People pull this floor robot along by a hollow bar across its rear top edge. The bar is open above, with a sliding latch plate inside. Design the piece that closes it and forms the upper half of what the hand holds.

- Datum: the middle of the bar's front edge, at the joint's height. At the joint the bar is 370 mm wide and 40 mm deep, with a 2.5 mm wall and corners of 7 mm radius in front and 31 mm behind.
- The latch plate's top lies 7 mm below the joint. At rest it spans 7 to 29 mm behind the datum; beyond 140 mm from the middle, 16 to 29 mm. It slides 3 mm forward, and must not lift out of its seats.
- The handle stows nearly flush: no more than 10 mm above the joint.
- A hand pulls with up to 80 N.
- Indoors, wet hands, cleaning agents. 2,000 are needed a year.

This is a shallow lid, so most of the work is in the edge and the underside. It rises 7 mm above the joint: 1 mm upright, then a 6 mm radius all round, which suits a palm. The outline and the 2.5 mm wall repeat the bar's at the joint, so the two edges meet full face and are bonded. No screw head ends up under the hand.

The latch plate needs a ceiling. Four ribs, at 25 and 145 mm each side of the middle, reach down past the joint and end 0.3 mm above the plate. That lets it slide but not climb. Each rib is 10 mm long and starts 18 mm behind the front edge, so it stays over the plate for most of its length at both ends of the 3 mm stroke.

The ribs are 1.4 mm thick at the tip, but their draft makes that 1.64 mm at the root, where sink marks start. That is 66% of the 2.5 mm wall, over the usual limit of 60%, so faint marks may show on the visible top. Before the mould is cut, the tips should go down to 1.2 mm, which brings the roots to 1.44 mm, or 58%. PC-ABS is injection moulded, with the mould parted at the joint, so the split line disappears into the seam.

The part in CadQuery (millimetres):

```python
"""Handle grip. x runs across the robot, y backward and z up; the brief's datum lies at (0, 201, 576)."""

import math
import cadquery as cq

WALL = 2.5
HALF_W = 187
REAR = 240
HANDLE_Y = 201
HANDLE_Z = (553, 583)
HANDLE_JOINT = 576
TUBE_Y = 221
BUTTON_Z = 568
LATCH_T = 2


def handle_section(z, inset):
    x, front, rear = HALF_W - 2 - inset, HANDLE_Y + inset, REAR + 1 - inset
    r_front, r_rear = 7 - inset, 31 - inset
    return (
        cq.Workplane("XY", origin=(0, 0, z))
        .moveTo(x, front + r_front)
        .lineTo(x, rear - r_rear)
        .tangentArcPoint((x - r_rear, rear), relative=False)
        .lineTo(-x + r_rear, rear)
        .tangentArcPoint((-x, rear - r_rear), relative=False)
        .lineTo(-x, front + r_front)
        .tangentArcPoint((-x + r_front, front), relative=False)
        .lineTo(x - r_front, front)
        .tangentArcPoint((x, front + r_front), relative=False)
        .close()
    )


def grip_skin(inset):
    r = HANDLE_Z[1] - HANDLE_JOINT - 1 - inset
    rounding = [
        handle_section(HANDLE_JOINT + 1 + r * math.sin(a), 6 - r * math.cos(a)).val()
        for a in map(math.radians, range(0, 91, 18))
    ]
    skirt = handle_section(HANDLE_JOINT - inset, inset).extrude(1 + inset)
    return skirt.union(cq.Workplane(obj=cq.Solid.makeLoft(rounding)), tol=1e-4)


LATCH_Z = (BUTTON_Z - LATCH_T / 2, BUTTON_Z + LATCH_T / 2)

grip = grip_skin(0).cut(grip_skin(WALL))

# ribs that hold the latch plate down
rib_z = (LATCH_Z[1] + 0.3, HANDLE_Z[1] - 1.5)
flare = 0.13
rib = (
    cq.Workplane("XY", origin=(0, TUBE_Y + 3, rib_z[0]))
    .rect(1.4, 10)
    .workplane(offset=rib_z[1] - rib_z[0])
    .rect(1.4 + 2 * flare, 10 + 2 * flare)
    .loft(ruled=True)
)
for x in (-145, -25, 25, 145):
    grip = grip.union(rib.translate((x, 0, 0)))

result = grip
```
